Where a drone's 28 mm landing leg meets an 18 mm crossbar, a split clamp joins them; this is the half on the nuts' side. The two tubes' centre lines cross in the parting plane, at 84° on the upper side, and the bar ends about 16 mm short of the crossing. One M4 bolt passes through the leg at the crossing, another through the bar 48 mm along it. Two more M4 screws draw the halves together, one above the bar and one below.

In a hard sideways landing the bar pulls or pushes with 650 N. The clamp lives near the ground in mud, spray and sun. With four to a drone, we need 80,000 a year.

At 80,000 a year a moulding is right, and PA6 with 30 % glass is stiff enough to grip a tube without creeping loose quickly.

The half is two crossing half-shells with 3 mm walls, 68 mm long on the leg and reaching 58 mm along the bar. Its face is set back 0.3 mm from the parting plane, so the halves meet the tubes before they meet each other and the screws really clamp.

A 4 mm flange fills the corners between the shells. It carries the two clamping screws, 25 and 20 mm along the bar from the crossing, close into the corners where the grip is needed. The through bolts would otherwise bear on a curved shell, so each gets a 10 mm boss with a flat end for its nut, 17.3 mm from the parting plane. The bolt through the bar, not friction, carries the 650 N into the clamp. The shells pass it on to the leg by bearing on it; the leg's bolt, loose in its 5.5 mm hole, holds them shut and keeps the clamp from sliding away along the leg. All features draw one way, with 1° on the flange and bosses.

The part in FreeCAD (millimetres):

```python
"""Tee clamp nut half."""

import FreeCAD as App
import Part
from FreeCAD import Vector
from math import atan2, degrees, hypot, radians, sin, tan

X = Vector(1, 0, 0)
Y = Vector(0, 1, 0)
Z = Vector(0, 0, 1)
CLEAR = {3: 3.4, 4: 4.5, 5: 5.5, 6: 6.6, 8: 8.5}  # clearance holes
HOOP_D = 28
HOOP_LEAN = 6.2
HOOP_PATH = [(-308, 428), (-365, 62), (-258, -17.8), (-102, 122), (154, 122), (272, -18.4), (394, 56), (290, 518)]
BAR_D, TEE_WALL, TEE_HALF, TEE_REACH = 18, 3, 34, 58
TEE_SCREWS, TEE_PIN = [(25, 22), (20, -26)], 48


def peg(a, b, d, d_end=None):
    """A cylinder from a to b, or a cone if the second diameter is given."""
    a, b = Vector(a), Vector(b)
    if d_end is None:
        return Part.makeCylinder(d / 2, (b - a).Length, a, b - a)
    return Part.makeCone(d / 2, d_end / 2, (b - a).Length, a, b - a)


def boss(a, b, d, draft=1.0):
    """A round boss, d across at a, that narrows toward b."""
    return peg(a, b, d, d - 2 * (Vector(b) - Vector(a)).Length * tan(radians(draft)))


def cored(a, b, d):
    """A moulded hole, d across halfway, whose pin narrows from a to b."""
    spread = (Vector(b) - Vector(a)).Length * tan(radians(0.6))
    return peg(a, b, d + spread, d - spread)


def outline(points, r, z=0.0, inset=0.0):
    """A convex polygon at height z with its corners rounded to r, then moved inward by the inset."""
    points = [Vector(x, y, z) for x, y in points]
    arcs = []
    for before, corner, after in zip(points[-1:] + points[:-1], points, points[1:] + points[:1]):
        a = (before - corner).normalize()
        b = (after - corner).normalize()
        middle = (a + b).normalize()
        half = a.getAngle(b) / 2
        centre = corner + middle * (r / sin(half))
        scale = (r - inset) / r
        start = centre + (corner + a * (r / tan(half)) - centre) * scale
        end = centre + (corner + b * (r / tan(half)) - centre) * scale
        arcs.append((start, centre - middle * (r - inset), end))
    edges = []
    for arc, following in zip(arcs, arcs[1:] + arcs[:1]):
        edges.append(Part.Arc(*arc).toShape())
        edges.append(Part.LineSegment(arc[2], following[0]).toShape())
    return Part.Wire(edges)


def prism(points, r, height, draft):
    """A rounded polygon drawn from the xy plane to the given height; it narrows by the draft."""
    inset = abs(height) * tan(radians(draft))
    return Part.makeLoft([outline(points, r), outline(points, r, height, inset)], True, True)


# x inward along the crossbar; the leg lies in the xy plane
top, knee = HOOP_PATH[0], HOOP_PATH[1]
lean = App.Rotation(Y, -HOOP_LEAN) * App.Rotation(X, -degrees(atan2(top[0] - knee[0], top[1] - knee[1])))
leg = lean.multVec(Z)
TEE_LEG = Vector(-leg.x, hypot(leg.y, leg.z), 0)
TEE_FLANGE, TEE_BOSS, TEE_GAP, TEE_BOLTS = 4.3, 17.3, 0.3, (0, TEE_PIN)  # one bolt through the leg, one through the crossbar
up = -1

part = peg(TEE_LEG * -TEE_HALF, TEE_LEG * TEE_HALF, HOOP_D + 2 * TEE_WALL)
part = part.multiFuse([
    peg((0, 0, 0), (TEE_REACH, 0, 0), BAR_D + 2 * TEE_WALL),
    prism([(4, 30), (29, 30), (TEE_REACH - 4, 4), (TEE_REACH - 4, -4), (24, -34), (0, -33)], 3, up * TEE_FLANGE, 1),
    *(boss((x, 0, 0), (x, 0, up * TEE_BOSS), 10) for x in TEE_BOLTS),
]).removeSplitter()

part = part.cut(peg(TEE_LEG * -60, TEE_LEG * 60, HOOP_D))
part = part.cut(peg((0, 0, 0), (80, 0, 0), BAR_D))
part = part.cut(Part.makeBox(160, 160, 40 + TEE_GAP, Vector(-80, -80, up * TEE_GAP)))
for x, y in [*TEE_SCREWS, *((x, 0) for x in TEE_BOLTS)]:
    part = part.cut(cored((x, y, up * 18), (x, y, 0), CLEAR[4] + 0.1))

result = part.removeSplitter()
Part.show(result)
```
